When someone pulls a lounger's back too far upright, it must come up against something solid. Design the fixed half of that stop, which goes on the side tube.

Datum is the axis of the tube, which is aluminium, 25 mm in diameter. The moving half is a finger 4 mm thick, its mid-plane 23.7 mm inboard of the axis. It rises from below and must be stopped with its contact face 25 mm below the axis. That face is level and about 9 mm long in the direction of the tube.

With the back laid flat, the back rail passes over the same spot, its underside 6.9 mm below the axis. It must not touch.

A 50 N pull at the head of the back works out at 425 N upward on each stop. One goes on each side: 40,000 a year, outdoors, painted with the frame.

The stop has to reach in under the back rail, yet stay below it. I make it a flat plate, set across the tube and loaded in its own plane, where even thin plate is stiff. It is blanked from 4 mm 5052 strip, which welds well and stands pool water.

The lower edge lies 25 mm below the tube's axis, where the finger meets it. The upper edge is 9 mm below, about 2 mm clear of the flat back's rail. The arm is thus 16 mm deep. Where it leaves the tube the load gives 425 x 15 / 140 = about 45 MPa, under the 65 MPa or more of 5052 softened by welding.

The arm reaches 30 mm inboard, 4 mm past the finger. A 12.5 mm radius seats the plate round the tube's underside, and a tapering heel carries the weld across to the far side. Corners are rounded to 1.5 mm for the die and the paint.

The part in CadQuery (millimetres):

```python
"""Stop lug. Reaches in under the back rail; the origin is on the side tube's axis."""

import cadquery as cq

TUBE_D = 25
STOP_TOP = 9
STOP_DROP = 25
STOP_REACH = 30
LUG_T = 4

heel = 1 - TUBE_D / 2
tube = cq.Workplane("XY").circle(TUBE_D / 2).extrude(LUG_T, both=True)
lug = (
    cq.Workplane("XY")
    .polyline([
        (heel, -STOP_TOP),
        (heel, -STOP_TOP - LUG_T),
        (-heel, -STOP_DROP),
        (STOP_REACH, -STOP_DROP),
        (STOP_REACH, -STOP_TOP),
    ])
    .close()
    .extrude(LUG_T / 2, both=True)
    .cut(tube)
    .edges("|Z")
    .fillet(1.5)
)

result = lug
```
